A robot's camera head is turned by a stepper and belt, and a fixed optical fork must tell the controller when steps are lost, and where straight ahead is; this part turns with the head and interrupts the fork's light. It is held on the flat end of a pulley with three M3 threads on a 36 mm circle, and a 12.4 mm slip ring must come out through its middle. The fork stands behind the axis: its light passes at 34.5 mm radius through a 3 mm gap, and its post begins at 42 mm. The head turns at up to 90 degrees a second, a slip of 10 degrees must show, and 50 robots are built a year.

The disc is a flat shutter, so it is laser-cut from 1 mm stainless sheet. That is opaque and stiff, and leaves 1 mm free on each side in the fork's gap.

There are 36 slots, one every 10 degrees, so a slip of one pitch shows as a missing or extra pulse; the stepper counts between them. Each slot is 2 mm wide at 34.5 mm radius, with about 4 mm of metal between. At the rear one is opened to 4.6 mm. Its longer pulse marks straight ahead, so no second sensor is needed.

The outside is 76 mm, which leaves 1.2 mm of metal beyond the wide slot and 4 mm to the fork's post. A 20.2 mm hole in the middle lets the slip ring out with the disc in place.

CAD program (CadQuery, mm):

```python
"""Code disc. One slot is wider than the others and marks straight ahead."""

import cadquery as cq

SHAFT_D = 20
DISC_D, DISC_T, DISC_PCD, DISC_SLOTS, DISC_TRACK_R = 76, 1, 36, 36, 34.5
CLEAR = {2: 2.4, 3: 3.4, 4: 4.5, 5: 5.5, 6: 6.6, 8: 9}


disc = (
    cq.Workplane("XY")
    .circle(DISC_D / 2)
    .circle(SHAFT_D / 2 + 0.1)
    .extrude(DISC_T)
    .polarArray(DISC_PCD / 2, 0, 360, 3)
    .circle(CLEAR[3] / 2)
    .cutThruAll()
    .polarArray(DISC_TRACK_R, 0, 360, DISC_SLOTS)
    .slot2D(4.5, 2)
    .cutThruAll()
    .pushPoints([(-DISC_TRACK_R, 0)])
    .circle(2.3)
    .cutThruAll()
)

result = disc
```
